Background: a toy has two gear trains, and each takes its motor's speed down first through this wheel. Both wheels turn on one steel pin of 2 mm, one above the other. Heights are from the worm's axis.

Requirements:
- Worm: acetal, one start, module 0.5, pitch diameter 5 mm, thread thinned by 0.2 mm, 9.5 mm from the pin. The wheel turns once in 28 turns.
- Next wheel: 40 teeth of module 0.5, profile shift -0.25, 12.5 mm from the pin, turning at a quarter of the speed. It lies from 3.3 to 6.5 mm in one train, and from 6.5 to 10.1 in the other.
- Room along the pin: from -1.7 to 10.3 mm.
- 0.01 N m running, 0.04 stalled; 320 rpm.
- Greased; 200,000 a year.

The two trains differ only in the height of the next wheel. A pinion with teeth from 2.7 to 10.2 mm meets either one, so a single part and a single tool serve both.

The ratios fix the teeth: 28 for the worm, and 10 on the pinion against 40. The 28 are straight, while the worm's thread leans by 5.7 degrees, or 0.24 mm over the rim's 2.4 mm; the 0.2 mm off the thread and the 0.06 mm off each tooth leave room for that. The pinion's profile is shifted outward by 0.25, which matches its mate and thickens the roots of so small a gear. Stalled, it sees 0.04/0.0025 = 16 N at the teeth, and about 1 mm of material remains between tooth root and bore.

A shank of 6.3 mm joins rim and pinion and ends 0.6 mm short of the nearest mating wheel. On the other face a 4 mm hub stands out 0.4 mm, so only that small ring rubs on what lies below.

It is moulded in nylon, which wears less against an acetal worm than acetal would. The bore is 2.1 mm, with a lead-in at each end.

The model, in CadQuery:

```python
"""Worm wheel."""

from math import acos, cos, degrees, pi, radians, sin, tan
import cadquery as cq

MODULE = 0.5
BACKLASH = 0.06
SHIFT = 0.25  # of the profile: outward on pinions
WORM_WHEEL_TEETH, PINION_TEETH = 28, 10
WORM_WHEEL_WIDTH = 2.4
WORM_WHEEL_HUB, WORM_WHEEL_PINION, SUN_SHANK = -1.6, (2.7, 10.2), 6.2  # heights from the middle of the wheel; the last is a diameter, 0.1 under the shank's
PIN = 2


def polar(radius, angle):
    return radius * cos(radians(angle)), radius * sin(radians(angle))


def gear(teeth, z0, z1, shift):
    """Involute teeth of 20 degrees, with parallel flanks under the base circle; the first points along X."""
    pitch = MODULE * teeth / 2
    base, root, tip = pitch * cos(radians(20)), pitch + (shift - 1.2) * MODULE, pitch + (shift + 0.9) * MODULE
    thick = (pi / 2 + 2 * shift * tan(radians(20))) * MODULE - BACKLASH

    def half_angle(radius):
        pressure = acos(min(base / radius, 1))
        return degrees(thick / (2 * pitch) + tan(radians(20)) - radians(20) - tan(pressure) + pressure)

    start = max(base, root + 0.15)
    radii = (start, (start + tip) / 2, tip)
    foot, step = half_angle(start) * start / root, 360 / teeth
    profile = cq.Workplane("XY", origin=(0, 0, z0)).moveTo(*polar(root, -foot))
    for k in range(teeth):
        middle = k * step
        rising, falling = ([polar(r, middle + way * half_angle(r)) for r in radii] for way in (-1, 1))
        profile = (
            profile.lineTo(*rising[0])
            .threePointArc(rising[1], rising[2])
            .lineTo(*falling[2])
            .threePointArc(falling[1], falling[0])
            .lineTo(*polar(root, middle + foot))
        )
        if k < teeth - 1:
            profile = profile.lineTo(*polar(root, middle + step - foot))
    return profile.close().extrude(z1 - z0)


def bore(d, z0, z1):
    """A plain bore along Z, with a lead-in at each end."""
    r, lead = d / 2, 0.3
    return (
        cq.Workplane("XZ")
        .polyline([(0, z0), (r + lead, z0), (r, z0 + lead), (r, z1 - lead), (r + lead, z1), (0, z1)])
        .close()
        .revolve(360, (0, 0), (0, 1))
    )


def make_worm_wheel():
    """With its pinion; of the two on the pin, the upper wheel stands on the lower one's pinion."""
    half, (start, top) = WORM_WHEEL_WIDTH / 2, WORM_WHEEL_PINION
    shank = (
        cq.Workplane("XY", origin=(0, 0, half))
        .circle((SUN_SHANK + 0.1) / 2 + (start - half) * tan(radians(3)))
        .extrude(start - half, taper=3)
    )
    hub = cq.Workplane("XY", origin=(0, 0, WORM_WHEEL_HUB)).circle(PIN).extrude(-half - WORM_WHEEL_HUB)
    return (
        gear(WORM_WHEEL_TEETH, -half, half, 0)
        .union(shank)
        .union(gear(PINION_TEETH, start, top, SHIFT))
        .union(hub)
        .cut(bore(PIN + 0.1, WORM_WHEEL_HUB, top))
    )


result = make_worm_wheel()
```
